A satellite antenna must stand clear of a drone's roof on a small mast. Two masts per aircraft, 200 a year.

Datum is the centre of the seat, a level round face 43 mm across. The antenna's underside is level too, 69 mm above the seat and 21.4 mm further outboard. The antenna is 66 mm across, weighs 70 g and has four M3 threads underneath: 16 mm apart in the outboard direction and 40 mm across it. The seat takes three M3 screws from above on a 32 mm circle, at 60°, 180° and 300° from outboard. They must stay reachable with the mast built up, before the antenna goes on.

A thin coaxial lead runs from the antenna down through the seat's centre and must be hidden. Expect rain, sun, propeller wash and shocks of 10 g.

The antenna sits to one side of its seat, so the stem leans 18° between two level plates. With a lead channel inside, that is awkward to machine or mould, and simple to print in PA12.

The stem is a tube, 20 mm outside and 15 mm inside, and hides the lead. Strength is no issue: at 10 g the antenna pulls with 7 N, some 91 mm above the seat, and 0.63 N·m on 537 mm³ is 1.2 MPa.

The foot is a flange 42 mm across and 5 mm thick, just inside the edge of the seat. The top plate is 56 mm across and 3 mm thick, hidden under the 66 mm antenna, with four 3.4 mm holes.

That plate overhangs two of the three seat screws. Two 6.5 mm holes through it, straight above them, let a driver down past the stem. The third screw lies clear of the plate.

The model, in FreeCAD:

```python
"""Mast."""

import math
import FreeCAD as App
import Part
from FreeCAD import Vector

MAST_D, MAST_BORE, MAST_H, MAST_LEAN, MAST_FLANGE_D, MAST_FLANGE_T, MAST_PLATE_D, MAST_PLATE_T, MAST_PCD = 20, 15, 69, 18, 42, 5, 56, 3, 32
GNSS_PITCH = (16, 40)
M3_CLEAR = 3.4
M3_HEAD_HOLE = 7
SIDES = (1, -1)


def sin(angle):
    return math.sin(math.radians(angle))


def cos(angle):
    return math.cos(math.radians(angle))


def tan(angle):
    return math.tan(math.radians(angle))


def grid(pitch_x, pitch_y, x=0, y=0):
    return [(x + i * pitch_x / 2, y + j * pitch_y / 2) for i in SIDES for j in SIDES]


def ring(d, count, start=0):
    return [(d / 2 * cos(start + 360 * k / count), d / 2 * sin(start + 360 * k / count)) for k in range(count)]


def bore(part, places, d, depth):
    """Holes that run down from each place, cut from the part."""
    return part.cut([Part.makeCylinder(d / 2, depth, place - Vector(0, 0, depth)) for place in places])


MAST_SCREWS = ring(MAST_PCD, 3, 60)
MAST_TOP = Vector((MAST_H - MAST_PLATE_T) * tan(MAST_LEAN), 0, MAST_H)


def stem(d):
    axis = Vector(sin(MAST_LEAN), 0, cos(MAST_LEAN))
    rod = Part.makeCylinder(d / 2, 3 * MAST_H, axis * (-1.5 * MAST_H), axis)
    return rod.common(Part.makeBox(4 * MAST_H, MAST_H, MAST_H, Vector(-2 * MAST_H, -MAST_H / 2, 0)))


flange = Part.makeCylinder(MAST_FLANGE_D / 2, MAST_FLANGE_T)
plate = Part.makeCylinder(MAST_PLATE_D / 2, MAST_PLATE_T, MAST_TOP - Vector(0, 0, MAST_PLATE_T))
mast = stem(MAST_D).multiFuse([flange, plate]).removeSplitter()
mast = mast.cut(stem(MAST_BORE))
mast = bore(mast, [Vector(x, y, MAST_FLANGE_T) for x, y in MAST_SCREWS], M3_CLEAR, MAST_FLANGE_T)
mast = bore(mast, [MAST_TOP + Vector(x, y, 0) for x, y in grid(*GNSS_PITCH)], M3_CLEAR, MAST_PLATE_T)
mast = bore(mast, [Vector(x, y, MAST_H) for x, y in MAST_SCREWS if x > 0], M3_HEAD_HOLE - 0.5, MAST_PLATE_T)  # for the driver

result = mast.removeSplitter()
Part.show(result)
```
